Design the standard finger of a small parallel gripper; two face each other. Take x 0 at the jaw head's inner face, growing outward, and z 0 at a level 1.6 mm above the gripper's body. The jaw head is 24 mm wide, reaches from x 0 to 10, and ends at z 15.4. Its outer face has two M5 threads, 13 mm apart at z 8.7, each with an 8 mm centring sleeve standing 1.5 mm out. The gripping faces lie at x 0, which gives 30 mm between fingers when open and 10 mm when closed. Round parts of 18 to 24 mm must centre themselves at about z 38. Parts stand close together in their trays, so the tip may be 5 mm thick at most. Grip force is 150 N, with short blows to 420 N. Users change fingers in dry indoor cells. We sell 2,000 a year.

A finger that reaches over the jaw head and grips in line with its inner face keeps the whole 30 mm opening. Its side profile holds nearly every feature, so it is milled from flat 6061-T6 bar; the seat on the jaw is cut in a set-up of its own.

The lower part is a 7 mm plate on the head's outer face. Two sleeve seats, 1.5 mm deep, locate it, and the step stays at least 0.4 mm above the head so that it cannot fight them. Across the screw holes, 150 N x 29.3 mm on about 82 mm³ gives 54 MPa, and 150 MPa in a blow, below the 240 MPa at which the alloy yields in its T6 temper.

The 116 degree notch at z 38 has a 2.75 mm root radius. Two facing notches centre rounds from about 16 to 26 mm. Above it the back slopes in to a tip 4.5 mm thick. Hard anodising protects the gripping faces from wear.

CAD program (FreeCAD, mm):

```python
"""Finger."""

from math import radians, tan
import FreeCAD as App
import Part
from FreeCAD import Vector

EDGE = 0.3
CLEAR = {2: 2.4, 2.5: 2.9, 3: 3.4, 5: 5.5}
SLEEVE_D = 8
SLEEVE_IN = 1.5
HEAD_T = 10
HEAD_W, FINGER_SCREW_Y = 24, (-6.5, 6.5)
FINGER_L = 47.1
FINGER_T = 17
FINGER_SCREW_Z = 8.7
STEP_Z, THROAT, GRIP_Z, NOTCH_Z, NOTCH_DEPTH, NOTCH_ANGLE = 15.8, 3.2, 28.6, 38, 4.4, 116
TIP_FLAT, BEVEL_ANGLE, FINGER_R = 4.5, 26, 2.75
STEP_RELIEF, STEP_LAND, ROOT_EDGE = 0.4, 3.3, 0.5


def seat(p, direction, d, depth, lead=EDGE):
    """A reamed or bored seat with a lead-in."""
    cone = Part.makeCone(d / 2 + lead, d / 2, lead, p, direction)
    bore = Part.makeCylinder(d / 2, depth - lead, p + direction * lead, direction)
    return cone.fuse(bore)


def finger_blank():
    mouth = NOTCH_DEPTH * tan(radians(NOTCH_ANGLE / 2))
    heel = FINGER_L - (FINGER_T - TIP_FLAT) * tan(radians(BEVEL_ANGLE))
    outline = [(HEAD_T, ROOT_EDGE), (HEAD_T + ROOT_EDGE, 0), (FINGER_T - ROOT_EDGE, 0), (FINGER_T, ROOT_EDGE),
               (FINGER_T, heel), (TIP_FLAT, FINGER_L), (0, FINGER_L), (0, NOTCH_Z + mouth), (NOTCH_DEPTH, NOTCH_Z),
               (0, NOTCH_Z - mouth), (0, GRIP_Z), (THROAT, GRIP_Z), (THROAT, STEP_Z), (HEAD_T, STEP_Z)]
    points = [Vector(x, -HEAD_W / 2, z) for x, z in outline]
    blank = Part.Face(Part.makePolygon(points + points[:1])).extrude(Vector(0, HEAD_W, 0))
    corners = [Vector(x, 0, z) for x, z in ((FINGER_T, heel), (NOTCH_DEPTH, NOTCH_Z), (THROAT, GRIP_Z))]
    edges = [e for e in blank.Edges if any(e.CenterOfMass.distanceToPoint(p) < 1e-3 for p in corners)]
    return blank.makeFillet(FINGER_R, edges)


finger = finger_blank()
relief_x = HEAD_T - STEP_LAND
finger = finger.cut(Part.makeBox(2 * relief_x, HEAD_W, STEP_RELIEF, Vector(-relief_x, -HEAD_W / 2, STEP_Z)))
for y in FINGER_SCREW_Y:
    finger = finger.cut(Part.makeCylinder(CLEAR[5] / 2, 2 * FINGER_T, Vector(0, y, FINGER_SCREW_Z), Vector(1, 0, 0)))
    finger = finger.cut(seat(Vector(HEAD_T, y, FINGER_SCREW_Z), Vector(1, 0, 0), SLEEVE_D, SLEEVE_IN))

result = finger.removeSplitter()
Part.show(result)
```
